- Keeps levers apart on the main shaft of a circuit breaker. Seven per breaker, 7,000 a year.
- Shaft: hexagon bar, 24 mm across flats and 27.7 mm across corners. The part is slid on loosely.
- Neighbours along the shaft: flat levers with 42 mm hubs, and bearing races 35 mm across. Nuts at both shaft ends clamp the whole row, so each part in it must pass the clamping force on squarely.
- Between paired levers work rollers 25.6 mm wide, which must turn freely.
- The nearest roller comes within 29 mm of the shaft's axis. At three of the seven places an opening spring also runs between the levers, and its coils come within 20.8 mm of the axis.
- It turns with the shaft and carries no torque. Indoor air, 10,000 operations.

All this part does is hold a distance under end load, so it is a plain sleeve. Free-cutting steel tube is turned to length, with both ends faced square, then zinc-plated and passivated yellow.

The length is 26 mm. That leaves a 25.6 mm roller 0.4 mm of end play between its levers.

The bore is round, 28 mm. It passes over the hexagon's 27.7 mm corners, so the sleeve needs no broaching and fits at any angle. The levers have to take torque from the shaft; the spacer doesn't.

At 34 mm outside, the ring has a 3 mm wall and π × (17² − 14²) = 292 mm² to carry the clamping force. Its ends lie fully on the lever hubs and within the 35 mm races, and the nearest roller stays 12 mm away. The opening springs are closer: 20.8 − 17 = 3.8 mm, so the ring can't grow much thicker. The outer edges are chamfered by 0.3 mm.

CAD program (FreeCAD, mm):

```python
"""Main spacer."""

import FreeCAD as App
import Part
from FreeCAD import Vector

FORK = 26

edge = 0.3  # chamfer at both ends

bore = 28
outside = 34
length = FORK

sleeve = Part.makeCylinder(outside / 2, length)
rims = [e for e in sleeve.Edges if isinstance(e.Curve, Part.Circle)]
sleeve = sleeve.makeChamfer(edge, rims)
sleeve = sleeve.cut(Part.makeCylinder(bore / 2, length + 2, Vector(0, 0, -1)))

result = sleeve
Part.show(result)
```
